Sand that lands on the flat wings of a gripper's jaw must not creep inward to the gearing. Along each edge of the jaw's centre plate, two rail carriages already form a barrier, but leave a gap of 102.6 mm between them, and this part closes its lower part. The plate has two M4 threads, 54 mm apart and centred in the gap; a fixed beam slides past 28 mm above the plate, the rail under it reaches down to 13 mm above the plate, with its side 5 mm inside the line of the threads, and along one of the two edges a 3 mm high lip runs 4.5 mm outside the line of the threads. It carries no load and moves with the jaw.

A kerb is all that is needed, so this is a piece of aluminium flat bar, sawn to length and drilled in a jig. It is anodised.

The length of 102 mm leaves 0.3 mm at each end. That lets it drop in between the carriages without pushing on them, and is still a narrow path for sand.

It is 8 mm wide, which leaves 0.5 mm to the lip and room for two 4.5 mm holes. At 12 mm high it closes the lower part of the gap. With the screw heads on top it reaches 16 mm, so the beam passes 12 mm above. The rail hangs lower than the tops of the heads, which are 7 mm wide, and passes 1.5 mm beside them. Sand thrown higher than the kerb can still get over it.

CAD program (FreeCAD, mm):

```python
"""Carriage spacer. A kerb between two carriages: sand that lies on the sole stays out of the racks."""

import FreeCAD as App
import Part
from FreeCAD import Vector

CLEARANCE = {4: 4.5, 5: 5.5, 6: 6.6, 8: 9, 10: 11, 16: 17}
SPACER_L = 102
SPACER_W = 8
SPACER_H = 12
SPACER_HOLES = 54


def pair(gap, middle=0):
    return (middle - gap / 2, middle + gap / 2)


def bored(shape, d, depth, top):
    return shape.cut(Part.makeCylinder(d / 2, depth, top, Vector(0, 0, -1)))


spacer = Part.makeBox(SPACER_L, SPACER_W, SPACER_H, Vector(-SPACER_L / 2, -SPACER_W / 2, 0))
for x in pair(SPACER_HOLES):
    spacer = bored(spacer, CLEARANCE[4], SPACER_H, Vector(x, 0, SPACER_H))

result = spacer
Part.show(result)
```
